Inside a crawler's reducer, a bearing bridge has to stand parallel to the gear plate, 30 mm behind it. Three equal supports do this, 900 a year. Each stays in the plate for good, while the bridge must come off for fitting the gear shafts and go back to the same place.

The aluminium plate is 8 mm thick, with a 6 mm reamed hole through it for each support. The bridge, 7 mm thick, has a recess of 7 mm diameter and 3 mm depth facing the plate. An M4 countersunk screw comes through it from behind and reaches 9 mm past the bridge's front face.

The shafts float only 0.2 mm between plate and bridge, so the three lengths must agree closely. Tooth forces push the bridge sideways with up to 90 N in all. The teeth of the nearest gear pass 6.5 mm from a support's axis. Everything runs in grease.

Each end gets the fit that its job needs. The plate's end is a 6.025 mm peg, 7.5 mm long, pressed into the 6 mm hole for good. The bridge's end is a 6.96 mm spigot, which slips into the 7 mm recess and brings the bridge back to within 0.04 mm. It is 2.5 mm long in a recess of 3, so the bridge seats on the shoulder and not on the spigot's tip.

Between the two shoulders the shank is 30 mm long, and that length alone sets the spacing. Its diameter of 10 mm gives both shoulders a face to seat on and leaves 1.5 mm to the nearest gear.

The peg is the weakest section. With a third of the 90 N at 30 mm it sees 30 × 30 / 21 ≈ 43 MPa, so free-cutting steel is strong enough and turns quickly from bar. The peg is ground for its press fit. The wheel can't reach into a sharp corner at the shoulder, and the metal left there would hold the shoulder off the plate. So the peg has a groove against the shoulder, 1 mm wide and 0.2 mm deep, and grips the plate over the 6 mm between groove and chamfer. The 5.625 mm left in the groove see 30 × 30 / 17.5 ≈ 51 MPa, which the steel still bears easily. The M4 thread's hole runs 12 mm past the shoulder, deeper than the screw reaches.

The part in build123d (millimetres):

```python
"""Pillar."""

from build123d import *

MOTOR_X = -20
PLATE_T = 8
BRIDGE_X = -58
BRIDGE_SINK = 3
PLATE_X = MOTOR_X - PLATE_T
PILLAR_D, PILLAR_PEG, PILLAR_GRIP, PILLAR_SPIGOT, PILLAR_TAP = 10, 6, 0.025, 7, 12
PILLAR_GROOVE = (1, 0.2)  # width and depth, at the peg's shoulder, where the grinding wheel runs out
SLIP = 0.04
CUT = Mode.SUBTRACT


def rod(d, start, end, mode=Mode.ADD):
    """A round boss from one point to another."""
    way = Vector(end) - Vector(start)
    with Locations(Plane(start, z_dir=way)):
        Cylinder(d / 2, way.length, align=(Align.CENTER, Align.CENTER, Align.MIN), mode=mode)


def bore(d, start, end):
    rod(d, start, end, CUT)


def axial_bore(d, z0, z1):
    bore(d, (0, 0, z0), (0, 0, z1))


def turned(*corners):
    """Half section of a turned piece, from (diameter, z) corners."""
    with BuildSketch(Plane.XZ) as section:
        with BuildLine():
            Polyline([(d / 2, z) for d, z in corners], close=True)
        make_face()
    return section.sketch


span, spigot, peg = PLATE_X - BRIDGE_X, PILLAR_SPIGOT - SLIP, PILLAR_PEG + PILLAR_GRIP
foot, tip = 0.5 - BRIDGE_SINK, span + PLATE_T - 0.5
groove_end, neck = span + PILLAR_GROOVE[0], peg - 2 * PILLAR_GROOVE[1]
with BuildPart() as part:
    revolve(turned((0, foot), (spigot - 0.6, foot), (spigot, foot + 0.3), (spigot, 0), (PILLAR_D, 0), (PILLAR_D, span),
                   (neck, span), (neck, groove_end), (peg, groove_end), (peg, tip - 0.5), (peg - 0.6, tip), (0, tip)), Axis.Z)
    axial_bore(4, foot, PILLAR_TAP)

result = part.part
```
